Design the driven pulley for a robot's forearm roll axis. It sits on the hollow input shaft of a 50:1 reducer. Datum is the shaft's 32 mm shoulder, on the reducer's side: from there the plain, keyless seat is 28 mm in diameter and 19.5 mm long. The belt is HTD 5M, 9 mm wide, and runs from 9.5 to 18.5 mm from the shoulder. The motor's pulley has 20 teeth and a flange on the side away from the reducer. The motor slides to tension the belt.

The axis must give 30 N m continuously from a 0.48 N m motor, with 80 % efficiency, and turn at 280°/s with the motor under 5,000 rpm. The pulley is fitted to the reducer on the bench, and both then go through a 54 mm bore in the housing. Peak torque on the pulley is 1.8 N m.

Torque sets the tooth count. With 31 teeth the axis gets 0.48 × 31/20 × 50 × 0.8 = 29.8 N m, just short; 32 teeth give 30.7. The motor then runs at 3,730 rpm at full speed.

A 32-tooth rim is 49.8 mm across. The one flange is 53 mm, so it passes the 54 mm bore. It stands on the reducer's side, since the motor's pulley guards the belt's other edge. The toothed part is 11 mm wide for the 9 mm belt.

The shaft has no key, so a 40 mm hub, 7 mm long, holds two M4 set screws at 90°. At 14 mm radius they resist 1.8/0.014 = 130 N. They are tightened on the bench, before the housing hides them.

I turn rim, flange and bore in one chucking of 6061 bar, so they run true, then mill the grooves and anodise.

The part in build123d (millimetres):

```python
"""J4 pulley, for the forearm's roll axis. z = 0 is the flange's face toward the belt, 8.5 mm from the shaft's shoulder; +z points away from the reducer."""

import math
from typing import NamedTuple
from build123d import *

CUT = Mode.SUBTRACT
DRILL_POINT = 140


def polar(r, angle):
    return (r * math.cos(math.radians(angle)), r * math.sin(math.radians(angle)))


class Holes(NamedTuple):
    """A hole pattern. The face looks out of the metal; kind is drill, flat (counterbore), tap or ream; mouth is the depth of its countersink."""
    face: Plane
    spots: list
    d: float
    depth: float
    kind: str = "drill"
    fine: float = 0
    point: float = DRILL_POINT
    mouth: float = 0

    @property
    def pitch(self):
        return self.fine or PITCH[self.d]

    @property
    def pilot(self):
        """Diameter and depth of the drill that goes first."""
        if self.kind == "tap":
            return round(self.d - self.pitch + 0.01, 1), self.depth + 3 * self.pitch
        return (self.d - 0.2, self.depth + 1) if self.kind == "ream" else (self.d, self.depth)

    def places(self, lift=0):
        return [self.face.location * Pos(x, y, lift) for x, y in self.spots]


PITCH = {3: 0.5, 4: 0.7, 5: 0.8, 6: 1.0, 8: 1.25, 10: 1.5, 12: 1.75}
CENTRE = [(0, 0)]
J4_PILOT_D = 54
J4_INPUT_D = 28
BELT_PITCH = 5
PITCH_LINE = 0.57
PULLEY_W = 11
GROOVE_R = 1.6
GROOVE_DEPTH = 2.2
GROOVE_FLARE = 7
GROOVE_TIP_R = 0.5
J4_TEETH = 32
GUIDE_T = 1.5
J4_HUB_D, J4_HUB_L = 40, 7
J4_GUIDE_D = J4_PILOT_D - 1  # the pulley's flange, which goes in through the reducer's seat
J4_SET_TAPS = [Holes(Plane((*polar(J4_HUB_D / 2, a), -GUIDE_T - J4_HUB_L / 2), z_dir=(*polar(1, a), 0)), CENTRE, 4, 8, "tap") for a in (0, 90)]


def rounded_outline(points, on=Plane.XY):
    """A sketch through corners (x, y) or (x, y, radius)."""
    with BuildSketch(on) as outline:
        Polygon(*[p[:2] for p in points], align=None)
        for x, y, radius in (p for p in points if len(p) == 3):
            fillet(outline.vertices().sort_by_distance((x, y, 0))[0], radius)
    return outline.sketch


def turn(section, on=Plane.XY, mode=Mode.ADD):
    """Revolves a section of corners (diameter, height) or (diameter, height, radius) about the plane's normal."""
    half = rounded_outline([(d / 2, *rest) for d, *rest in section], Plane(on.origin, x_dir=on.x_dir, z_dir=-on.y_dir))
    revolve(half, Axis(on.origin, on.z_dir), mode=mode)


def drill(*patterns):
    """Cuts hole patterns: threads at their major diameter, each drilled hole with its point."""
    for holes in patterns:
        pilot_d, pilot_depth = holes.pilot
        point = 0 if holes.kind == "flat" else pilot_d / 2 / math.tan(math.radians(holes.point / 2))
        section = [(0, 0), (holes.d + 2 * holes.mouth, 0), (holes.d, -holes.mouth), (holes.d, -holes.depth), (pilot_d, -holes.depth), (pilot_d, -pilot_depth), (0, -pilot_depth - point)]
        with BuildPart() as tool:
            turn(list(dict.fromkeys(section)))
        add([place * tool.part for place in holes.places()], mode=CUT)


def stepped(z, *steps, edge=0.5, hollow=False):
    """A turned outline from z up through steps (diameter, up to), with its sharp edges chamfered."""
    way, points = -1 if hollow else 1, []
    for k, (d, top) in enumerate(steps):
        sharp = [d > 0 and (not 0 <= n < len(steps) or way * steps[n][0] < way * d) for n in (k - 1, k + 1)]
        points += [(d - 2 * way * edge, z), (d, z + edge)] if sharp[0] else [(d, z)]
        points += [(d, top - edge), (d - 2 * way * edge, top)] if sharp[1] else [(d, top)]
        z = top
    return points


def bored(z, *steps, edge=0.5):
    return stepped(z, *steps, edge=edge, hollow=True)


def pulley_d(teeth):
    return round(teeth * BELT_PITCH / math.pi - 2 * PITCH_LINE, 1)


def groove_side(teeth, inset=0):
    """Half of a groove along +x, or of a cutter's path that far inside it: the centres of floor and tip radius, and the flank's ends and the tip's end on the rim."""
    rim, along, across = pulley_d(teeth) / 2, Vector(polar(1, GROOVE_FLARE)), Vector(polar(1, GROOVE_FLARE + 90))
    floor = Vector(rim - GROOVE_DEPTH + GROOVE_R, 0)
    beside = floor + across * (GROOVE_R + GROOVE_TIP_R)
    tip = beside + along * (math.sqrt((rim - GROOVE_TIP_R) ** 2 - beside.dot(across) ** 2) - beside.dot(along))
    return floor, tip, floor + across * (GROOVE_R - inset), tip - across * (GROOVE_TIP_R + inset), tip.normalized() * (rim + inset)


J4_PULLEY = (stepped(-GUIDE_T - J4_HUB_L, (J4_HUB_D, -GUIDE_T), (J4_GUIDE_D, 0), (pulley_d(J4_TEETH), PULLEY_W), edge=0.3),
             bored(-GUIDE_T - J4_HUB_L, (J4_INPUT_D, PULLEY_W)))


def turn_blank(outlines):
    outside, inside = outlines
    turn(outside + inside[::-1])


def belt_grooves(teeth):
    """One groove lies on +x."""
    floor, tip, root, knee, rim = groove_side(teeth)
    with BuildSketch() as groove:
        with BuildLine():
            RadiusArc(floor - Vector(GROOVE_R, 0), root, GROOVE_R)
            Line(root, knee)
            RadiusArc(knee, rim, -GROOVE_TIP_R)
            Polyline(rim, rim + Vector(1, 0), (rim.X + 1, 0))
            mirror(about=Plane.XZ)
        make_face()
    with BuildSketch() as grooves:
        with PolarLocations(0, teeth):
            add(groove.sketch)
    extrude(grooves.sketch, PULLEY_W, dir=(0, 0, 1), mode=CUT)


with BuildPart() as pulley:
    turn_blank(J4_PULLEY)
    belt_grooves(J4_TEETH)
    drill(*J4_SET_TAPS)

result = pulley.part
```
